- Joins a robot's tool adapter to the fixed and the moving side of a billet gripper.
- Datum: adapter axis and its end face, z = 0, z toward the billet; mm.
- Adapter: face 96 across, four M12 threads on a 68 circle at 45°.
- Fixed jaw block, on the billet side: foot from (−130, 158) to (−70, 218), M10 threads at (−110, 172) and (−110, 204).
- Cylinder plate, on the adapter side at z = 0: M10 screws come up through it at x 5 and 155, y 95 and 120, and enter 15 at most.
- The moving jaw needs the room beyond x −40 and y 150.
- Two hoses, 14 across together, pass the edge near (−42, −67) and cross the billet side at (85, 20). They need tying.
- Grip: 480 N along x, at z 241.
- Radiant heat, scale, knocks. 1,000 a year.

All the mating faces lie on two parallel planes, so a flat plate does the job. It is laser cut from S235, drilled, tapped and painted. Mild steel bends in a crash rather than breaking, and is cheap to replace.

The outline is an L. One leg carries the fixed jaw block, and the other the cylinder plate. The corner between them, beyond x −50 and y 135, stays open for the moving jaw.

Grip force at the fingertips twists the jaw's leg with 480 × 0.234 = 112 N m. The leg is 85 mm wide and 15 mm thick, and sees 112,000 / (0.3 × 85 × 15²) = 20 MPa. The thickness also gives the M10 threads one and a half diameters of grip. Adapter and jaw block have threads of their own, so their screws pass through plain holes of 13.5 and 11 mm. Three more 11 mm holes take the hose ties. The outer edges are chamfered 0.5 mm on both sides.

CAD program (FreeCAD, mm):

```python
"""Gripper beam."""

import math
import FreeCAD as App
import Part
from FreeCAD import Vector


def polar(radius, angle):
    return radius * math.cos(math.radians(angle)), radius * math.sin(math.radians(angle))


def ring(d, count, start=0):
    return [polar(d / 2, start + 360 * k / count) for k in range(count)]


def grid(firsts, seconds):
    return [(a, b) for a in firsts for b in seconds]


def about(centre, points):
    return [(centre[0] + a, centre[1] + b) for a, b in points]


EDGE_BREAK = 0.5
BEAM_THICK = 15  # the beam itself is drawn from z = 0
ADAPTER_HOLES = ring(68, 4, 45)
JAW_LINE = 188
BEAM = [(-135, -60, 20), (70, -60, 20), (175, 70, 10), (175, 135, 5), (-50, 135, 10), (-50, 222, 5), (-135, 222, 5)]
CYLINDER_PLATE_HOLES = grid((5, 155), (95, 120))
JAW_BLOCK_HOLES = grid((-110,), (JAW_LINE - 16, JAW_LINE + 16))
HOSE_EYE, HOSE_TIE = (-42, -48), (85, 20)  # for cable ties
BEAM_HOLES = [
    (11, [HOSE_EYE, *about(HOSE_TIE, grid((-14, 14), (0,)))]),
    (13.5, ADAPTER_HOLES),
    (11, JAW_BLOCK_HOLES),
    (10, CYLINDER_PLATE_HOLES),
]


def outline(corners):
    """A polygon from corners (a, b, radius)."""
    points = [Vector(a, b, 0) for a, b, _ in corners]
    arcs = []
    for i, (_, _, radius) in enumerate(corners):
        corner = points[i]
        back = (points[i - 1] - corner).normalize()
        ahead = (points[(i + 1) % len(points)] - corner).normalize()
        half = back.getAngle(ahead) / 2
        inward = (back + ahead).normalize()
        reach = radius / math.tan(half)
        middle = corner + inward * (radius / math.sin(half) - radius)
        arcs.append((corner + back * reach, middle, corner + ahead * reach))
    edges = []
    for i, (start, middle, end) in enumerate(arcs):
        edges.append(Part.Arc(start, middle, end).toShape())
        edges.append(Part.LineSegment(end, arcs[(i + 1) % len(arcs)][0]).toShape())
    return Part.Face(Part.Wire(edges))


beam = outline(BEAM).extrude(Vector(0, 0, BEAM_THICK))
rims = [e for e in beam.Edges if abs(e.CenterOfMass.z - BEAM_THICK / 2) > 1]
beam = beam.makeChamfer(EDGE_BREAK, rims)
beam = beam.cut([
    Part.makeCylinder(d / 2, BEAM_THICK + 2, Vector(x, y, -1))
    for d, at in BEAM_HOLES
    for x, y in at
])

result = beam
Part.show(result)
```
